Background: a gear motor turns a hollow spindle in a bearing block, once for a robot's gripper and once for its camera. This part joins motor to block. Datum: the shaft's axis and the block's rear face.

- Block: 56 mm square, with M4 threads 8 mm deep, 22 mm from each centre line. Within 25 mm of the axis it is recessed 8 mm.
- Motor: 42 mm across, with a centring boss 22 mm in diameter and 2 mm high. Four M4 threads, 9 mm deep, lie on a 35 mm circle. Its cable leaves in line with one of them and must point squarely at a side of the block.
- The shaft's key starts 9 mm from the motor's face. The spindle's keyed bore starts 3 mm inside the block, and the whole key must be in it.
- Torque: up to 25 N m.
- 80 a year.

The key fixes the thickness. It starts 9 mm from the motor and must start at least 3 mm inside the block, so the plate may be 6 mm at most. I take 5 mm, which leaves 1 mm in hand. M4 × 12 screws then have 7 mm of thread in both block and motor.

The plate is 55 mm square, just inside the block's edges. The motor's holes lie on the centre lines, which turns its cable squarely to a side. Those screws go in from the block's side, and their heads disappear into the recess.

At 25 N m each motor screw sees 25 / 0.0175 / 4 = 357 N across it, which tightened M4 screws hold by friction. The 22.4 mm centre hole fits loosely round the boss.

It is flat, with nothing but through holes, so one laser cut in aluminium 6061 finishes it.

CAD program (FreeCAD, mm):

```python
"""Motor plate."""

import math
import FreeCAD as App
import Part
from FreeCAD import Vector

DOWN = Vector(0, 0, -1)
CLEAR = {3: 3.4, 4: 4.5, 5: 5.5, 6: 6.6, 8: 9, 10: 11}


def polar(r, angle):
    return (r * math.cos(math.radians(angle)), r * math.sin(math.radians(angle)))


def ring_of(count, r, start=0):
    return [polar(r, start + 360 * k / count) for k in range(count)]


def four(x, y):
    return [(i * x, j * y) for i in (-1, 1) for j in (-1, 1)]


HEAD_W = 56
MOTOR_PLATE_T = 5
BLOCK_SCREWS = four(22, 22)
ROTARY_MOTOR_SCREWS = ring_of(4, 17.5)


def level(points, z=0):
    return [Vector(x, y, z) for x, y in points]


def panel(width, length, thickness, r):
    """A plate with rounded corners, its top at z = 0."""
    box = Part.makeBox(width, length, thickness, Vector(-width / 2, -length / 2, -thickness))
    corners = [e for e in box.Edges if e.BoundBox.ZLength > thickness / 2]
    return box.makeFillet(r, corners)


def drill(shape, points, d, depth, along):
    return shape.cut([Part.makeCylinder(d / 2, depth, p, along) for p in points])


def make_motor_plate():
    plate = panel(HEAD_W - 1, HEAD_W - 1, MOTOR_PLATE_T, 3)
    plate = drill(plate, [Vector(0, 0, 0)], 22.4, MOTOR_PLATE_T, DOWN)
    plate = drill(plate, level(BLOCK_SCREWS + ROTARY_MOTOR_SCREWS), CLEAR[4], MOTOR_PLATE_T, DOWN)
    return plate


result = make_motor_plate()
Part.show(result)
```
